In the open front bay of a serving robot, this part holds the key switch, the charging socket and a distance sensor, all facing forward; 10 are needed a year. It stands on a flat 3 mm aluminium platform, with 74 mm of height under the deck frame, 169 mm of width between a post and a side wall, and a loudspeaker 67 mm behind its front face. The switch needs a 22.3 mm hole with a key notch, its bezel is 30 mm across and its contacts reach 20 mm below its axis and 45 back; the socket has a 16 mm thread and an 18 mm nut, the sensor an M18 thread and a 24 mm nut; plugging in the charger pushes with 50 N, and drinks may splash.

A single fold does the job: a face 114 x 54 mm and a 24 mm foot, laser-cut from 3 mm 5052-H32 and bent on a 3 mm inside radius. This alloy bends without cracking, and the coating protects it from juice.

All three holes lie 32 mm up. That leaves 12 mm under the switch's contacts, clear of the foot and its screws. The holes are 36 and 38 mm apart, so the nuts can be turned. The lowest edge is about 15 mm from the bend, so the fold doesn't pull the holes oval.

Two 4.5 mm holes in the foot, 96 mm apart, take its screws. One lies under the switch's contacts, so the panel is screwed down before the switch goes in.

The charger's push makes 50 x 32 = 1600 N·mm at the fold. Over 114 x 3 mm that is 9 MPa.

The part in CadQuery (millimetres):

```python
"""Control panel."""

import cadquery as cq

CLEAR = {3: 3.4, 4: 4.5, 5: 5.5, 6: 6.6, 8: 9}  # ISO 273 clearance holes
PANEL_HOLE = 22.3
CHARGE_HOLE = 16.2
PANEL_W = 114
PANEL_H = 54
PANEL_T = 3
PANEL_FOOT = 24
PANEL_SCREW_Y = 16
PANEL_SCREW_PITCH = 96
SONAR_AT, CHARGE_AT, KEYSWITCH_AT = (-39, 32), (-3, 32), (35, 32)  # on the panel
SONAR_D = 18
KEY_NOTCH = (3.2, 13)


panel = (
    cq.Workplane("YZ")
    .moveTo(0, PANEL_H)
    .lineTo(0, 2 * PANEL_T)
    .tangentArcPoint((2 * PANEL_T, 0), relative=False)
    .lineTo(PANEL_FOOT, 0)
    .lineTo(PANEL_FOOT, PANEL_T)
    .lineTo(2 * PANEL_T, PANEL_T)
    .tangentArcPoint((PANEL_T, 2 * PANEL_T), relative=False)
    .lineTo(PANEL_T, PANEL_H)
    .close()
    .extrude(PANEL_W / 2, both=True)
)

# The holes in the control panel's face, across and in height.
panel = panel.copyWorkplane(cq.Workplane("XZ"))
for d, spot in ((SONAR_D + 0.4, SONAR_AT), (CHARGE_HOLE, CHARGE_AT), (PANEL_HOLE, KEYSWITCH_AT)):
    panel = panel.pushPoints([spot]).circle(d / 2).cutBlind(-PANEL_T)
panel = (
    panel.pushPoints([(KEYSWITCH_AT[0], KEYSWITCH_AT[1] + KEY_NOTCH[1] / 2)])
    .rect(*KEY_NOTCH)
    .cutBlind(-PANEL_T)
)

panel = (
    panel.copyWorkplane(cq.Workplane("XY", origin=(0, PANEL_SCREW_Y, PANEL_T)))
    .rarray(PANEL_SCREW_PITCH, 1, 2, 1)
    .hole(CLEAR[4], PANEL_T)
)

result = panel
```
